A player turns this shaft to tune one mandolin string, and the string must never turn it back. It runs between two lugs 1.5 mm thick with inner faces 14 mm apart and shaft openings 3.7 mm wide; midway between them it drives a brass wheel of 18 left-hand teeth, module 0.5 and helix 4.8°, on an axis 7.52 mm away and square to its own, with a 9.03 mm pitch circle. The string loads the wheel with 281 N·mm. A button with an 8.3 mm deep hole starts 20 mm from the middle and must not slip round; 3,600 shafts are needed a year, and a little grease is all the care they get.

The centre distance leaves a worm of 7.52 × 2 − 9.03 = 6 mm pitch diameter. With a single left-hand start it advances 1.58 mm a turn, a lead angle of 4.8°. Friction above about 0.08 holds that, so no brake is needed. The ratio is 18:1, and the string's 281 N·mm becomes 16 N·mm at the shaft before friction.

It is turned from free-cutting steel bar, which cuts cleanly and runs well on brass. The thread is 9 mm long and 7 mm across, and runs out at both ends.

The wheel pushes along the shaft with 281 / 4.5 = 62 N. Collars 4.6 mm across take this on the lugs, with 0.2 mm of play each side. The shaft is 3.5 mm, free in its openings. A short pivot ends just past one lug; the other end reaches 28 mm from the middle.

A milled flat, 8 mm long and 1.2 mm from the axis, turns the button.

The part in build123d (millimetres):

```python
"""Worm. One left-hand start, so that anticlockwise raises the pitch; a flat for the button."""

from math import atan, cos, degrees, pi, radians, sqrt, tan
from build123d import *

POST_X = 14.5
PLATE_T = 1.5
PLATE_W = 11
MODULE = 0.5
TEETH = 18
END_PLAY = 0.2
WORM_PD, WORM_L, COLLAR_D, PIVOT_L = 6, 9, 4.6, 2
SHAFT_D, SHAFT_FLAT, SHAFT_IN = 3.5, 1.2, 8
BUTTON_X = 40.5
BUTTON_NECK = 6


def outline(*items):
    """The face inside these edges and points, with straight lines across the gaps."""
    ends = [(i @ 0, i @ 1) if isinstance(i, Edge) else (Vector(i), Vector(i)) for i in items]
    gaps = [Edge.make_line(a[1], b[0]) for a, b in zip(ends, ends[1:] + ends[:1]) if (a[1] - b[0]).length > 1e-5]
    face = Face(Wire([i for i in items if isinstance(i, Edge)] + gaps))
    return face if face.normal_at().Z > 0 else -face


HELIX = degrees(atan(MODULE / sqrt(WORM_PD**2 - MODULE**2)))
WHEEL_PD = MODULE * TEETH / cos(radians(HELIX))
LEAD = pi * WHEEL_PD / TEETH
LUG_GAP = PLATE_W + 2 * PLATE_T
WORM_HALF = LUG_GAP / 2 - END_PLAY
GROOVE_DEPTH = 2.25 * MODULE
GROOVE_TIP = LEAD / 2 - 2.5 * MODULE * tan(radians(20))


def turned(*section):
    """A solid about z from its half section in (radius, z)."""
    return Solid.revolve(Plane.XZ * outline(*section), 360, Axis.Z)


def shaft_end(button_x):
    return button_x - POST_X - BUTTON_NECK + SHAFT_IN


def worm_section(button_x):
    r, collar, shaft, end = WORM_PD / 2 + MODULE, COLLAR_D / 2, SHAFT_D / 2, shaft_end(button_x)
    half = [(shaft, WORM_HALF), (collar, WORM_HALF), (collar, WORM_L / 2), (r, WORM_L / 2)]
    return [(shaft - 0.3, end), (shaft, end - 0.3), *half, *[(x, -z) for x, z in half[::-1]], (shaft, -WORM_HALF - PIVOT_L)]


button_x = BUTTON_X

section, root = worm_section(button_x), WORM_PD / 2 - 1.25 * MODULE
mouth = GROOVE_TIP / 2 + (GROOVE_DEPTH + 0.1) * tan(radians(20))
groove = outline((root, -GROOVE_TIP / 2), (root + GROOVE_DEPTH + 0.1, -mouth), (root + GROOVE_DEPTH + 0.1, mouth), (root, GROOVE_TIP / 2))
turn = Solid.sweep(Plane.XZ * groove, Edge.make_helix(LEAD, LEAD, root, lefthand=True), is_frenet=True)
with BuildPart() as worm:
    add(turned((0, section[0][1]), *section, (0, section[-1][1])))
    for k in range(-4, 4):
        add(Pos(0, 0, k * LEAD) * turn, mode=Mode.SUBTRACT)
    with Locations((SHAFT_FLAT, 0, shaft_end(button_x) - SHAFT_IN)):
        Box(SHAFT_D, 2 * SHAFT_D, 2 * SHAFT_IN, align=(Align.MIN, Align.CENTER, Align.MIN), mode=Mode.SUBTRACT)

result = worm.part
```
